The job is a propeller that turns anticlockwise, seen from above, under a hanging motor and lifts 0.7 N at about 44,000 rpm with 4.8 mN m. It goes on a plain 1.5 mm shaft that stands 4.8 mm down from a flat boss of 4.6 mm diameter. The lift pushes it up against that boss. A fixed guard bar passes 24 mm from the axis, the motor's spokes lie 1 mm above the boss face, and the floor is 13 mm below it. Pilots must be able to pull it off by hand, since blades break. Each craft has two of this hand: 1,600 a year, for dry use.

Blades that hit things should bend before they snap, so I mould the propeller in polycarbonate, hub and blades in one.

A diameter of 45 mm leaves 1.5 mm to the guard bar. Three blades give more area than two in that limited disc. The blade angle falls from 42 degrees at the root to 15.5 at the tip, which is a pitch of about 38 mm over the outer half. The leading edge is the higher one, so this hand lifts when it turns anticlockwise. The blades are 1.1 mm thick, sturdy but not light.

The hub is 4.9 mm across and 5.2 mm high, so it covers the whole shaft. Its bore is 1.56 mm, with three crush ribs in the upper half that close it to 1.46 mm. I expect them to hold about 25 N, which a hand overcomes. At a 0.75 mm radius that grip turns about 19 mN m, four times the motor's torque. Lift seats the hub on the boss.

The part in CadQuery (millimetres):

```python
"""Propeller CCW, the way up that it flies. z = 0 is the middle of the hub, 2.6 below the boss face."""

from math import cos, radians, tan
import cadquery as cq

BLADES = 3
HUB_D, HUB_H, PROP_BORE = 4.9, 5.2, 1.56
CRUSH_RIB_R, CRUSH_BORE = 0.3, 1.46  # three ribs in the upper half of the bore hold the plain shaft with about 25 N
BLADE = [(1.4, 1.6, -1.4, 42, -0.1), (4.5, 3.4, -1.9, 35, -0.1), (8, 4.9, -2.4, 29, -0.1), (12, 5.6, -2.7, 25, -0.2), (16, 5.3, -2.9, 21, -0.3), (19.5, 4.3, -3, 17.5, -0.45),
         (22.3, 2.7, -3, 15.5, -0.6)]
BLADE_T = 1.1
AEROFOIL = [(0, 0.3), (0.03, 0.72), (0.1, 0.98), (0.3, 1), (0.6, 1), (0.8, 1), (0.9, 0.92), (1, 0.3)]
CAMBER = 0.04


def turned(profile):
    """A solid of revolution about z through points (radius, z)."""
    return cq.Workplane("XZ").polyline(profile).close().revolve(360, (0, 0, 0), (0, 1, 0))


def camber_line(row, hand):
    """The parabola in the middle of a blade section, from the leading edge."""
    radius, lead, trail, angle, height = row
    chord = lead - trail
    crown = CAMBER * chord
    rise = chord / 2 * tan(radians(angle))
    return cq.Edge.makeBezier([
        cq.Vector(radius, hand * lead, height + rise),
        cq.Vector(radius, hand * (lead + trail) / 2, height + 2 * crown),
        cq.Vector(radius, hand * trail, height - rise),
    ])


def blade_section(row, hand):
    camber, half = camber_line(row, hand), BLADE_T / 2 / cos(radians(row[3]))
    upper, lower = ([camber.positionAt(along) + cq.Vector(0, 0, way * half * thick) for along, thick in AEROFOIL] for way in (1, -1))
    return cq.Wire.assembleEdges([
        cq.Edge.makeSpline(upper),
        cq.Edge.makeLine(upper[-1], lower[-1]),
        cq.Edge.makeSpline(lower[::-1]),
        cq.Edge.makeLine(lower[0], upper[0]),
    ])


hand = 1

draft = HUB_H / 2 * tan(radians(1))
blade = cq.Workplane(obj=cq.Solid.makeLoft([blade_section(row, hand) for row in BLADE]))

propeller = turned([(0, -HUB_H / 2), (HUB_D / 2 - draft, -HUB_H / 2), (HUB_D / 2, 0), (HUB_D / 2 - draft, HUB_H / 2), (0, HUB_H / 2)]).rotate((0, 0, 0), (0, 0, 1), 60)
for i in range(BLADES):
    propeller = propeller.union(blade.rotate((0, 0, 0), (0, 0, 1), i * 360 / BLADES))

crush_ribs = cq.Workplane("XY").polarArray(CRUSH_BORE / 2 - 0.01 + CRUSH_RIB_R, 0, 360, BLADES).circle(CRUSH_RIB_R).extrude(HUB_H / 2)
lead_in = cq.Workplane(obj=cq.Solid.makeCone(PROP_BORE / 2 - 0.1, PROP_BORE / 2 + 0.15, 0.4, pnt=cq.Vector(0, 0, HUB_H / 2 - 0.4)))

result = (
    propeller
    .cut(cq.Workplane("XY").circle(PROP_BORE / 2).extrude(HUB_H, both=True))
    .union(crush_ribs)
    .cut(cq.Workplane("XY").circle(CRUSH_BORE / 2).extrude(HUB_H, both=True))
    .cut(lead_in)
)
```
